Large hydraulic cylinders on a ship's lifting frame are held by cross pins. Design the pin; the datum is the cylinder's middle plane.

- Cylinder eye: spherical bearing, 100 mm bore, 100 mm wide, centred on the datum.
- Support: two welded bosses, bored 100 mm in line, reaching from 51 to 130 mm on either side.
- A 15 mm retaining plate lies on one boss's outer face and is welded to the pin on its own outer face.
- Worst force: 1100 kN across the pin, when the cylinder's safety valve opens.
- The cylinder swings slowly. The pin must come out again after years in salt spray, from the retaining plate's side.
- 60 a year.

Bending decides the steel. If each boss carries at its middle, 550 kN acts 65.5 mm from the centre of its half of the bearing's load. That gives 36 kNm, or 369 MPa in a 100 mm pin. S355 would yield, so the pin is quenched and tempered 42CrMo4. Shear is only 70 MPa.

It is hard chromed against rust and measures 99.8 mm over the chrome, which leaves 0.2 mm to slide through two bosses and a bearing. The outer 20 mm stay free of chrome, which would spoil the retaining plate's weld and give off poisonous fumes. That end is preheated to some 300 °C for the weld, as 42CrMo4 cracks when it is welded cold. The length is 285 mm: 5 mm proud of the far boss, so the whole bore carries, and 5 mm proud of the retaining plate, which gives its weld a corner to sit in.

The leading end has a 4 mm chamfer to find the second boss. The outer end is tapped M12, 24 mm deep, for a puller.

The part in FreeCAD (millimetres):

```python
"""Lug pin, along z. z = 0 is the boss's outer face under the retaining plate; the cylinder's middle plane is at z = -130."""

import FreeCAD as App
import Part
from FreeCAD import Vector

LIGHT = 15
PLAY = 0.2
RAM_PIN = 100
BOSS_OUT = 130
PIN_PROUD = 5


def plain_pin(d, start, end, play=PLAY):
    """Its outer end is tapped M12, for a puller."""
    r = (d - play) / 2
    profile = Part.makePolygon([
        Vector(0, 0, start),
        Vector(r - 4, 0, start),
        Vector(r, 0, start + 4),
        Vector(r, 0, end - 1),
        Vector(r - 1, 0, end),
        Vector(0, 0, end),
        Vector(0, 0, start),
    ])
    pin = Part.Face(profile).revolve(Vector(0, 0, 0), Vector(0, 0, 1), 360)
    return pin.cut(Part.makeCylinder(12 / 2, 24, Vector(0, 0, end - 24)))


def make_lug_pin():
    return plain_pin(RAM_PIN, -2 * BOSS_OUT - PIN_PROUD, LIGHT + PIN_PROUD)


result = make_lug_pin()
Part.show(result)
```
